The pin that centres a turntable hangs under a deck seat with a 90 mm bore and eight M16 threads on a 166 mm circle. Measured down from that seat, it slides in a bearing of 120 mm bore and 46 mm width centred at 86 mm; below come a thrust ring of 91.3 mm bore, disc springs of 92 mm bore and a nose ring of 91.3 mm bore that ends at 169 mm, held by an M90 x 2 locknut with a 10 mm tab; at 190 mm a slip ring is screwed on by four M6 on a 74 mm circle, with a 55.9 mm pilot, and its cables rise through the pin. Carts push sideways with 25 kN at the bearing, the springs pull down with up to 37 kN, and 60 are made a year.

Cables and the slip ring's pilot ask for a 56 mm bore right through. The rest steps down from the seat, so each part slides on from below.

A 200 mm flange, 20 mm thick, takes the M16 screws, and an 89.6 mm pilot centres it. The journal is 119.95 mm, a sliding fit, and ends 1 mm below the bearing so that the inner ring is supported over its full width. At its root, 25 kN x 66 mm gives about 10 MPa; a 4 mm fillet eases the corner.

The neck is 91 mm, which guides the springs. Behind the M90 thread the relief leaves an 87 mm section, pulled to 11 MPa. Between bore and thread there are 17 mm of wall, enough for the M6 holes.

C45 bar suits a greased journal and cuts good threads. The pin is turned in two chuckings, slotted for the tab, drilled in a jig and blackened.

CAD program (FreeCAD, mm):

```python
"""Kingpin, drawn upside down: z = 0 is the flange's face on the deck seat, and +z points down in the turntable. Its greased journal slides in the pivot bearing, and its neck guides the disc springs. The cables pass its bore, and the slip ring goes on its tip once the deck is down."""

import math
import FreeCAD as App
import Part
from FreeCAD import Vector

CLEAR = {5: 5.5, 6: 6.6, 8: 9, 10: 11, 12: 13.5, 16: 17.5, 20: 22}  # ISO 273 clearance holes
RELIEF_W = 4
NUT_PITCH = 2
TAB_SLOT = (10, 3.5)
PIVOT_D = 120
PIVOT_W = 46
KINGPIN_D = PIVOT_D - 0.05
PIVOT_SEAT_BORE = 90
PILOT_PLAY = 0.4
PILOT_L = 6
KINGPIN_FLANGE_D, KINGPIN_FLANGE_T, KINGPIN_PCD, KINGPIN_FILLET = 200, 20, 166, 4
KINGPIN_L, KINGPIN_BORE, PIVOT_DROP = 190, 56, 86
NECK_D, NECK_END, NECK_FILLET, KINGPIN_THREAD = 91, 160, 1.5, 90  # M90 x 2 for a KM 18 locknut
PIVOT_SCREWS = 8
JOURNAL_PROUD = 1
SLIP_PCD = 74
SLIP_TAP_DEPTH = 13


def polar(r, degrees):
    return r * math.cos(math.radians(degrees)), r * math.sin(math.radians(degrees))


def bolt_circle(diameter, count, turn=0):
    """Evenly spaced holes that straddle the x axis, or a line turned from it."""
    return [polar(diameter / 2, turn + (k + 0.5) * 360 / count) for k in range(count)]


def chamfered(profile):
    """The corners of a closed profile; a third number on a point is its chamfer."""
    points = []
    for before, here, after in zip(profile[-1:] + profile[:-1], profile, profile[1:] + profile[:1]):
        if len(here) == 2:
            points.append(here)
            continue
        for other in (before, after):
            share = here[2] / math.dist(here[:2], other[:2])
            points.append((here[0] + (other[0] - here[0]) * share, here[1] + (other[1] - here[1]) * share))
    return points


def half_section(profile):
    """The face of a round piece from its (radius, z) corners."""
    points = [Vector(r, 0, z) for r, z in chamfered(profile)]
    return Part.Face(Part.makePolygon(points + points[:1]))


def band(inner_r, outer_r, z0, z1):
    return half_section([(inner_r, z0), (outer_r, z0), (outer_r, z1), (inner_r, z1)])


def circles_at(piece, z):
    """The round edges at that height, smallest first."""
    edges = [e for e in piece.Edges if isinstance(e.Curve, Part.Circle) and abs(e.CenterOfMass.z - z) < 0.01]
    return sorted(edges, key=lambda e: e.Curve.Radius)


def keyseat(z, length, width, floor):
    r = width / 2
    low, high = z - length / 2 + r, z + length / 2 - r
    a, b = Vector(floor, -r, low), Vector(floor, r, low)
    c, d = Vector(floor, r, high), Vector(floor, -r, high)
    return Part.Face(Part.Wire([
        Part.Arc(a, Vector(floor, 0, low - r), b).toShape(),
        Part.LineSegment(b, c).toShape(),
        Part.Arc(c, Vector(floor, 0, high + r), d).toShape(),
        Part.LineSegment(d, a).toShape(),
    ]))


KINGPIN_HOLES = bolt_circle(KINGPIN_PCD, PIVOT_SCREWS)
SLIP_SCREWS = bolt_circle(SLIP_PCD, 4)
KINGPIN_PILOT_D = PIVOT_SEAT_BORE - PILOT_PLAY
NECK_START, THREAD_START = PIVOT_DROP + PIVOT_W / 2 + JOURNAL_PROUD, NECK_END + RELIEF_W
KINGPIN = [(KINGPIN_BORE / 2, -PILOT_L, 3), (KINGPIN_PILOT_D / 2, -PILOT_L, 1), (KINGPIN_PILOT_D / 2, 0), (KINGPIN_FLANGE_D / 2, 0, 1),
           (KINGPIN_FLANGE_D / 2, KINGPIN_FLANGE_T), (KINGPIN_D / 2, KINGPIN_FLANGE_T), (KINGPIN_D / 2, NECK_START, 1), (NECK_D / 2, NECK_START),
           (NECK_D / 2, NECK_END), (KINGPIN_THREAD / 2, NECK_END), (KINGPIN_THREAD / 2, KINGPIN_L, 1.5), (KINGPIN_BORE / 2, KINGPIN_L, 1)]
KINGPIN_RELIEF_D = KINGPIN_THREAD - 1.5 * NUT_PITCH
KINGPIN_SLOT = (KINGPIN_L - 10, 34, TAB_SLOT[0], KINGPIN_THREAD / 2 - TAB_SLOT[1])

pin = half_section(KINGPIN).revolve(Vector(0, 0, 0), Vector(0, 0, 1), 360)
pin = pin.makeFillet(KINGPIN_FILLET, [circles_at(pin, KINGPIN_FLANGE_T)[0]])
pin = pin.makeFillet(NECK_FILLET, [circles_at(pin, NECK_START)[0]])
pin = pin.cut(band(KINGPIN_RELIEF_D / 2, NECK_D, NECK_END, THREAD_START).revolve(Vector(0, 0, 0), Vector(0, 0, 1), 360))
pin = pin.cut(keyseat(*KINGPIN_SLOT).extrude(Vector(20, 0, 0)))
for x, y in KINGPIN_HOLES:
    pin = pin.cut(Part.makeCylinder(CLEAR[16] / 2, KINGPIN_FLANGE_T + 2, Vector(x, y, -1)))
for x, y in SLIP_SCREWS:
    pin = pin.cut(Part.makeCylinder(6 / 2, SLIP_TAP_DEPTH, Vector(x, y, KINGPIN_L), Vector(0, 0, -1)))  # M6
    pin = pin.cut(Part.makeCylinder(5 / 2, SLIP_TAP_DEPTH + 3, Vector(x, y, KINGPIN_L), Vector(0, 0, -1)))

result = pin.removeSplitter()
Part.show(result)
```
